Please design the cover for the cable exit on the side of a welding robot's column.

The opening is 56 wide and 60 high, in a machined face of about 78 × 82 mm. Measured from the middle of the opening, four M4 threads lie at ±32.5 mm across and ±34.5 mm up. A foam gasket goes between, held at 1 mm by steel rings round the screws. Thirteen cables come out through a bought split rubber seal, which is pushed in from outside and needs a round 40 mm hole in the middle.

The cables don't move relative to the column, though they get pulled about during fitting. There is spatter and dust outside, and the joint has to meet IP54. Its colour should match the column. We build 600 robots a year.

Everything here lies in one plane, so this is a flat plate: 78 × 82 mm with 8 mm corners, laser cut in one pass with all its holes. No bend or machining is needed.

The outline is flush with the edges of the machined face and covers the gasket with 11 mm of land on every side of the opening. The four 4.5 mm holes are 6.5 mm from the edges. The 40 mm hole leaves 8 mm of plate inside the opening at the sides and 10 mm above and below, so the rubber seal bears on metal all round.

I use 5052 aluminium, 4 mm thick. It doesn't rust where spatter breaks the paint, and the squeezed seal has a 4 mm deep edge to grip when a cable is pulled. The plate is painted in the column's colour.

CAD program (build123d, mm):

```python
"""Hood lid."""

from typing import NamedTuple
from build123d import *

PX = (1, 0, 0)
PY = (0, 1, 0)
PZ = (0, 0, 1)
DOWN = (Align.CENTER, Align.CENTER, Align.MAX)
LEAD_IN = 0.6
GASKET_T = 1
PITCH = {3: 0.5, 4: 0.7, 5: 0.8, 6: 1, 8: 1.25, 10: 1.5, 16: 2}
CLEAR = {3: 3.4, 4: 4.5, 5: 5.5, 6: 6.6, 8: 9, 10: 11, 16: 18}
LID_T = 4
HOOD_AT = (37, 68, 365)
HOOD_SIZE = (78, 82)
GLAND_HOLE = 40


def on(point, out, across=None):
    """The plane through a point whose z points along out."""
    return Plane(origin=point, x_dir=across or (PY if abs(out[0]) > 0.9 else PX), z_dir=out)


def moved(point, way, by):
    return tuple(p + w * by for p, w in zip(point, way))


def grid(centre, out, length, width):
    """The four corners of a rectangle of holes."""
    return [tuple(round(v, 4) for v in on(centre, out).from_local_coords((u * length / 2, v * width / 2))) for u, v in ((1, 1), (-1, 1), (-1, -1), (1, -1))]


class Holes(NamedTuple):
    """Drilled holes; at: their mouths; kind: drill, tap or ream; sink: diameter and depth of a counterbore."""

    name: str
    at: list
    out: tuple
    d: float
    depth: float
    kind: str = "drill"
    through: bool = False
    sink: tuple = ()
    fine: float = 0

    @property
    def pitch(self):
        return self.fine or PITCH[self.d]

    @property
    def core(self):
        return round(self.d - self.pitch + 0.01, 1)


class Bore(NamedTuple):
    """A round seat or faced circle; cored: the hole that is there before; a fit is H7 and has a lead-in."""

    name: str
    at: tuple
    out: tuple
    d: float
    depth: float
    cored: float = 0
    fit: bool = False


class Flat(NamedTuple):
    """A milled face or pocket; at: the middle of its floor; stock: how much stands above it."""

    name: str
    at: tuple
    out: tuple
    length: float
    width: float
    stock: float
    corner: float = 25


class Groove(NamedTuple):
    """A slot with round ends, as wide as its cutter; at: the middle of its floor."""

    name: str
    at: tuple
    out: tuple
    along: tuple
    length: float
    width: float
    stock: float


class RingGroove(NamedTuple):
    """An O-ring's groove in a face, as wide as its cutter; d: its outside."""

    name: str
    at: tuple
    out: tuple
    d: float
    depth: float
    width: float


def turned(profile, plane=Plane.XY, mode=Mode.ADD):
    """Revolves a list of (radius, height) about the plane's z."""
    with BuildSketch(Plane(origin=plane.origin, x_dir=plane.x_dir, z_dir=-plane.y_dir)) as half:
        Polygon(*profile, align=None)
    revolve(half.sketch, Axis(plane.origin, plane.z_dir), mode=mode)


def slab(plane, length, width, corner, height, taper=0.0, mode=Mode.ADD):
    """A rounded rectangle raised from a plane."""
    with BuildSketch(plane) as outline:
        RectangleRounded(length, width, corner) if corner else Rectangle(length, width)
    extrude(outline.sketch, amount=height, taper=taper, mode=mode)


def sunk(points, out, d, depth):
    with Locations(*[on(p, out).location for p in points]):
        Cylinder(d / 2, depth, align=DOWN, mode=Mode.SUBTRACT)


def machine(cuts):
    """Takes faces, seats and holes out of the piece that is being built."""
    for cut in cuts:
        if isinstance(cut, Flat):
            slab(on(cut.at, cut.out), cut.length, cut.width, cut.corner, cut.stock, mode=Mode.SUBTRACT)
        elif isinstance(cut, Groove):
            with BuildSketch(on(cut.at, cut.out, cut.along)) as slot:
                SlotOverall(cut.length, cut.width)
            extrude(slot.sketch, amount=cut.stock, mode=Mode.SUBTRACT)
        elif isinstance(cut, RingGroove):
            r = cut.d / 2
            turned([(r - cut.width, 0), (r - cut.width, -cut.depth), (r, -cut.depth), (r, 0)], on(cut.at, cut.out), Mode.SUBTRACT)
        elif isinstance(cut, Bore):
            r = cut.d / 2
            mouth = [(r, -LEAD_IN), (r + LEAD_IN, 0)] if cut.fit else [(r, 0)]
            turned([*dict.fromkeys([(0, 0), (0, -cut.depth), (r, -cut.depth), *mouth])], on(cut.at, cut.out), Mode.SUBTRACT)
        else:
            if cut.sink:
                sunk(cut.at, cut.out, *cut.sink)
            sunk(cut.at, cut.out, cut.d, cut.depth)
            if cut.kind == "tap" and not cut.through:
                sunk(cut.at, cut.out, cut.core, cut.depth + 2.5 * cut.pitch)


HOOD_HOLES = Holes("hood lid threads", grid(HOOD_AT, PY, HOOD_SIZE[0] - 13, HOOD_SIZE[1] - 13), PY, 4, 10, "tap")


def disc(d):
    with BuildSketch() as shape:
        Circle(d / 2)
    return shape.sketch


def outline(corners):
    """A single number stands for a circle of that diameter."""
    if not isinstance(corners, list):
        return disc(corners)
    with BuildSketch() as shape:
        Polygon(*[c[:2] for c in corners], align=None)
        for x, y, radius in corners:
            if radius:
                fillet(shape.vertices().sort_by_distance((x, y, 0))[0], radius)
    return shape.sketch


def oblong(length, width, radius, at=(0, 0)):
    return [(at[0] + u * length / 2, at[1] + v * width / 2, radius) for u, v in ((1, 1), (-1, 1), (-1, -1), (1, -1))]


def seen_from(plane, points, d):
    """Holes of a mating piece, in a plate's own coordinates."""
    return [(round(q.X, 3), round(q.Y, 3), d) for q in (plane.to_local_coords(Vector(p)) for p in points)]


HOOD_LID_PLANE = on(moved(HOOD_AT, PY, GASKET_T), PY)
HOOD_SCREWS = seen_from(HOOD_LID_PLANE, HOOD_HOLES.at, CLEAR[4])
shape = outline(oblong(*HOOD_SIZE, 8))
thickness = LID_T
holes = HOOD_SCREWS + [(0, 0, GLAND_HOLE)]
windows = ()
cuts = ()

with BuildPart() as piece:
    with BuildSketch():
        add(shape)
        for x, y, d in holes:
            with Locations((x, y)):
                Circle(d / 2, mode=Mode.SUBTRACT)
        for window in windows:
            add(outline(window), mode=Mode.SUBTRACT)
    extrude(amount=thickness, dir=PZ)
    machine(cuts)

result = piece.part
```
